In the back case of a child's exoskeleton, this part carries a motor-driven drum and guides the sprung sheath seats of its two ropes. Datum is the motor's face and shaft axis; a 2 mm motor plate covers the face. Two 2.2 mm tapping screws join it to the part, one 9.3 mm ahead of the axis and 10.3 mm above, the other as far behind and below. On it stand the heads of two motor screws, 4 mm wide and 1.6 mm high, 8.5 mm above and below the axis. The drum runs in two 10 x 15 x 4 mm bearings starting 8 and 19 mm from the face, with rope between 13 and 18 mm.

The ropes leave forward, 15.5 mm from the face and 3.6 mm above and below the axis, each with up to 78 N. Their seats are hexagons with a 2.5 mm bore, 6 mm across flats and 5 mm long, whose rear faces rest 27 mm ahead of the axis. They move 1 mm in and 5.5 mm out, against springs 16 mm long, 5.6 mm outside and 4 mm inside. A 2 mm keeper on the part's nose, 37.5 mm ahead of the axis, stops them on the way out; its two 2.2 mm tapping screws sit 7.5 mm from the face, 4 mm above and below the axis. Two case bosses, 5.5 mm thick, end 8.5 mm below the axis, 14.5 and 26 mm ahead and 6.5 mm from the face. The case leaves 14.5 mm below and 16 mm above. One rib of it, 17.5 to 20.5 mm from the face and from 10 mm behind the axis to 24 mm ahead, rises to 13 mm below the axis and bears the part. Build 60 a year.

A rope pulls the drum forward while its sheath pushes back with the same force. With bearings and seats in one body, that loop closes inside the part and the case screws see little of it. PA12 printing forms the hexagonal bores directly.

Both bearings sit in a single 15.02 mm bore, reamed from the motor side to a shoulder at 23 mm, so they are in line. A window above the drum gives access for winding and knotting the ropes, and a 3 mm hole lets a key reach the drum's set screw.

The hexagonal bores are 6.3 mm across flats, flat to flat, which leaves 0.9 mm between them. In each stands a hollow peg, 3.7 mm thick, that guides the spring and stops the seat after 1 mm. Of the working pull of 78 N, the spring then bears 24 N and the peg 54 N: on the 4.7 mm² of its tip that touch the seat, that is 11.5 MPa. Recesses below drop over the case's bosses and locate the frame.

The part in build123d (millimetres):

```python
"""Winch frame. Origin on the motor's face, y along its shaft. It carries the input winch, and guides the sprung seats of the two sheaths."""

import math
from build123d import *

LEAD = 0.3  # lead-in of bores and pins
LARGE_BEARING = (10, 15, 4)
BOND, BEARING_LIP, RELIEF = 0.02, 0.6, 0.6  # play of a ring in its reamed seat, for retaining compound; the shoulder that it stops on; the reamer's run-out
MOTOR_PCD = 17
FRAME_W, FRAME_H, FRAME_L, FRAME_NOSE, PLATE_T = 24, 26, 24.5, 37.5, 2
FRAME_BOSS_D, FRAME_BOSS_H = 5.5, 4.5
FRAME_SCREWS, PLATE_SCREWS, KEEPER_SCREWS = [(14.5, 6.5), (26, 6.5)], [(9.3, 10.3), (-9.3, -10.3)], [(7.5, 4), (7.5, -4)]
DRUM_R = 3.6
DRUM_Y = (13, 18)
SET_SCREW_Y = 5.4
JOURNALS = (8, 19)
SLIDER_L = 5
SLIDER_BORE = 6.3
COIL = dict(wire=0.8, outer=5.6, active_coils=10, free_length=22, fitted_length=16)  # 3.4 N/mm: 20 N in each rope at rest
SEAT_TRAVEL = (-1, 5.5)  # in, when its rope pulls; out, when its rope goes slack
ADD = Mode.ADD
CUT = Mode.SUBTRACT
HERE = Location()
FAR = 60


def about(width, middle=0):
    return middle - width / 2, middle + width / 2


def brick(x, y, z, mode=ADD, place=HERE):
    """A box between three pairs of limits."""
    with Locations(place * Pos(sum(x) / 2, sum(y) / 2, sum(z) / 2)):
        Box(abs(x[1] - x[0]), abs(y[1] - y[0]), abs(z[1] - z[0]), mode=mode)


def barrel(d, z, mode=ADD, place=HERE):
    """A cylinder between two heights."""
    with Locations(place * Pos(0, 0, sum(z) / 2)):
        Cylinder(d / 2, abs(z[1] - z[0]), mode=mode)


def spun(profile, mode=ADD, place=HERE):
    """A body of revolution from corners (diameter, z)."""
    with BuildSketch(Plane(place * Plane.XZ.location)) as section:
        Polygon(*[(d / 2, z) for d, z in profile], align=None)
    revolve(section.sketch, Axis(place.position, Plane(place).z_dir), mode=mode)


def peg(d, z, place=HERE, lead=LEAD):
    """A pin from z[0] to z[1], with a lead-in at z[1]."""
    spun([(0, z[0]), (d, z[0]), (d, z[1] - math.copysign(lead, z[1] - z[0])), (d - 2 * lead, z[1]), (0, z[1])], ADD, place)


def seat(d, z, place=HERE, lead=LEAD):
    """A bore from its mouth at z[0] to z[1], with a lead-in."""
    spun([(0, z[0]), (d + 2 * lead, z[0]), (d, z[0] + math.copysign(lead, z[1] - z[0])), (d, z[1]), (0, z[1])], CUT, place)


def bearing_seat(bearing, z, place=HERE):
    """A reamed seat from its mouth at z[0] to its shoulder at z[1]."""
    seat(bearing[1] + BOND, z, place, 0.2)
    barrel(bearing[1] + 0.3, (z[1] - RELIEF, z[1]), CUT, place)


def prism(plane, corners, depth, mode=ADD, radius=0, rounded=None):
    """A polygon extruded between two depths. The radius blends all its corners, or those that are listed."""
    with BuildSketch(plane.offset(depth[0])) as section:
        Polygon(*corners, align=None)
        if radius:
            fillet([section.vertices().sort_by_distance((*corner, 0))[0] for corner in rounded or corners], radius)
    extrude(section.sketch, depth[1] - depth[0], dir=plane.z_dir, mode=mode)


def hexagon(flats, z, mode=ADD, place=HERE):
    """A hexagon with two flats across x, between two heights."""
    with BuildSketch(Plane(place).offset(z[0])) as section:
        RegularPolygon(flats / 2, 6, major_radius=False, rotation=30)
    extrude(section.sketch, z[1] - z[0], mode=mode)


def slot(length, width, z, mode=CUT, place=HERE):
    """An oblong along y."""
    with BuildSketch(Plane(place).offset(z[0])) as section:
        SlotOverall(length, width, rotation=90)
    extrude(section.sketch, z[1] - z[0], mode=mode)


ALONG_X, ALONG_Y = Rot(0, 90, 0), Rot(-90, 0, 0)
ROPE_Y = sum(DRUM_Y) / 2
SEAT_X = FRAME_NOSE - SEAT_TRAVEL[1] - SLIDER_L
COIL_SEAT = SEAT_X - COIL["fitted_length"]
BOSS_TOP = FRAME_BOSS_H - FRAME_H / 2
PILOT_D, CLEAR_D = 1.7, 2.4  # for tapping screws 2.2
WINCH_END = JOURNALS[1] + LARGE_BEARING[2]

half = FRAME_H / 2
with BuildPart() as frame:
    prism(Plane.XZ, [(-FRAME_W / 2, -half), (FRAME_NOSE - 9, -half), (FRAME_NOSE, -8.5), (FRAME_NOSE, 8.5), (FRAME_W / 2 + 4, 8.5), (FRAME_W / 2, half), (-FRAME_W / 2, half)], (-FRAME_L, -PLATE_T))
    brick((FRAME_W / 2, FRAME_NOSE), (ROPE_Y + 5.5, FRAME_L), about(FAR), CUT)
    bearing_seat(LARGE_BEARING, (PLATE_T, WINCH_END), ALONG_Y)
    barrel(LARGE_BEARING[1] - 2 * BEARING_LIP, (0, FAR), CUT, ALONG_Y)
    brick(about(9), DRUM_Y, (0, FAR), CUT)  # the ropes are wound and anchored through this window
    barrel(3, (0, FAR), CUT, Pos(0, SET_SCREW_Y))  # for the set screw's key
    slot(MOTOR_PCD + 4.8, 4.8, (PLATE_T, PLATE_T + 2), CUT, ALONG_Y)
    for side in (1, -1):
        ropeway = Pos(0, ROPE_Y, side * DRUM_R) * ALONG_X
        hexagon(SLIDER_BORE, (COIL_SEAT, FRAME_NOSE), CUT, ropeway)
        peg(3.7, (COIL_SEAT, SEAT_X + SEAT_TRAVEL[0]), ropeway, 0.1)  # guides the spring, and stops the seat: most of the rope's working pull goes past the spring
        barrel(1.9, (0, FAR), CUT, ropeway)
        barrel(3, (0, COIL_SEAT - 2), CUT, ropeway)
    for x, z in PLATE_SCREWS:
        seat(PILOT_D, (PLATE_T, PLATE_T + 6), Pos(x, 0, z) * ALONG_Y)
    for y, z in KEEPER_SCREWS:
        seat(PILOT_D, (FRAME_NOSE, FRAME_NOSE - 6), Pos(0, y, z) * ALONG_X)
    for x, y in FRAME_SCREWS:
        seat(FRAME_BOSS_D + 0.4, (-half, BOSS_TOP), Pos(x, y))
        barrel(CLEAR_D, about(FAR), CUT, Pos(x, y))
        barrel(4.8, (BOSS_TOP + PLATE_T, FAR), CUT, Pos(x, y))

result = frame.part
```
